The hatch closes the battery pocket in the underside of a floor robot. In use it lies underneath and carries the pack. Datum: robot centre at the underside; x right, y rearward, depth into the robot.

- Chassis recess: 2.0 mm deep, x ±55.0, from y −41.0 to −100.6. Between x ±33.2 it ends at y −88.0, because a caster stands there. Its corners are rounded: 6.3 mm at the front, 4.7 mm where it steps back for the caster, 1.8 mm at the rear.
- Pocket inside it: 103 × 36 mm, centred at y −65.5. The pack weighs 270 g and ends 2.5 mm deep.
- Rear edge: two windows 10 mm wide at x ±28 lead behind the chassis wall, which is 2.5 mm thick.
- Front: two holes for 2.9 mm screws at x ±44.2, y −94.2, each at the bottom of an 8.2 mm pocket 4.8 mm deep.
- Nothing may stand out of the underside.
- Opened by the owner with one screwdriver.
- 60,000 a year.

The pack's 2.7 N is small, so a flat 2 mm ABS plate is enough. In use it hangs from its screws and tabs; the ledge round the pocket only keeps it from being pushed in. Were all the weight midway between the screws, 88 mm apart, the 46 mm wide plate would bear 2.7 × 88 / 4 = 59 N mm, or 2 MPa, and ABS yields at about 40. The plate fills the recess flush and leaves 0.3 mm all round.

Two screws are the least that hold the front corners. The rear needs none: two tabs, 9 mm wide, reach 1.4 mm behind the chassis wall. Their tips are bevelled, so the hatch goes in tilted and swings shut.

A 2 mm plate cannot hide a screw head. Each screw therefore sits in a round boss, 7.9 mm across, that dips into the chassis pocket. The head's seat lies 3.2 mm deep, on 1.6 mm of plastic.

The piece is injection moulded. Tabs and bosses all face inward, and nothing is undercut along the pull, so the mould needs no slide. The gate sits on the end of a tab, where its mark is hidden and touches nothing.

The model, in build123d:

```python
"""Battery hatch, with the robot on its back: x and y as in the brief, z = 0 at the robot's top and z = 70 at its underside, so that depth is 70 - z."""

from build123d import *

WALL = 2.5
SIDES = (1, -1)  # right, left
SCREW_CLEAR = 3.1
SOLE = 70.0
HATCH_X, HATCH_REAR, HATCH_NOTCH, HATCH_FRONT, HATCH_EAR_X, HATCH_Z = 54.7, -41.3, -87.7, -100.3, 33.5, 68.0
HATCH_SCREW, HATCH_SEAT = (44.2, -94.2), 66.8
HATCH_TAB_X, HATCH_TAB, HATCH_TAB_Z = 28.0, 9.0, 65.8
SUB = Mode.SUBTRACT


def both(*points):
    return [(s * x, y) for x, y in points for s in SIDES]


def discs(d, *places):
    with BuildSketch(mode=Mode.PRIVATE) as s:
        with Locations(*(places or [(0, 0)])):
            Circle(d / 2)
    return s.sketch


def outline(points, r=0.0, grow=0.0):
    with BuildSketch(mode=Mode.PRIVATE) as s:
        Polygon(*points, align=None)
        if grow:
            offset(amount=grow, kind=Kind.INTERSECTION)
        if r:
            fillet(s.vertices(), r)
    return s.sketch


def symmetric(half):
    return half + [(-x, y) for x, y in reversed(half)]


def prism(sketch, z0, z1, narrows=0.0):
    """The sketch, at its size at z0, drawn out to z1; it narrows on the way by that draft, or widens if it is negative."""
    solids = []
    for face in sketch.faces():
        solid = Solid.extrude(Pos(0, 0, z0) * face, (0, 0, z1 - z0))
        if narrows:
            sides = [f for f in solid.faces() if abs(f.normal_at().Z) < 0.01]
            solid = solid.draft(sides, Plane((0, 0, z0), z_dir=(0, 0, z1 - z0)), narrows)
        solids.append(solid)
    return solids


def across(sketch, x0, x1):
    """A side view (y, z), drawn out along x."""
    return [Plane.YZ * s for s in prism(sketch, x0, x1)]


def paired(solids):
    return [*solids, *(s.mirror(Plane.YZ) for s in solids)]


def hatch_outline(grow):
    with BuildSketch(mode=Mode.PRIVATE) as s:
        add(outline(symmetric([(HATCH_X, HATCH_REAR), (HATCH_X, HATCH_FRONT), (HATCH_EAR_X, HATCH_FRONT), (HATCH_EAR_X, HATCH_NOTCH)]), grow=grow))
        fillet(s.vertices().group_by(Axis.Y)[0], 6 + grow)
        fillet([v for v in s.vertices() if abs(v.Y - HATCH_NOTCH + grow) < 0.01], 5 - grow)
        fillet(s.vertices().group_by(Axis.Y)[-1], 1.5 + grow)
    return s.sketch


with BuildPart() as p:
    add(prism(hatch_outline(0), HATCH_Z, SOLE))
    add(prism(discs(7.9, *both(HATCH_SCREW)), HATCH_Z, HATCH_SEAT - 1.6))
    add(prism(discs(5.9, *both(HATCH_SCREW)), HATCH_SEAT, SOLE, -6) + prism(discs(SCREW_CLEAR, *both(HATCH_SCREW)), HATCH_SEAT - 2, HATCH_SEAT), mode=SUB)
    # Two tabs hook under the chassis
    under = SOLE - WALL - 0.1
    tab = outline([(HATCH_REAR - 1.5, HATCH_Z), (HATCH_REAR, HATCH_Z), (HATCH_REAR, under), (HATCH_REAR + 1, under), (HATCH_REAR + 1.7, under - 0.4), (HATCH_REAR + 1.7, HATCH_TAB_Z), (HATCH_REAR - 1.5, HATCH_TAB_Z)])
    add(paired(across(tab, HATCH_TAB_X - HATCH_TAB / 2, HATCH_TAB_X + HATCH_TAB / 2)))

result = p.part
```
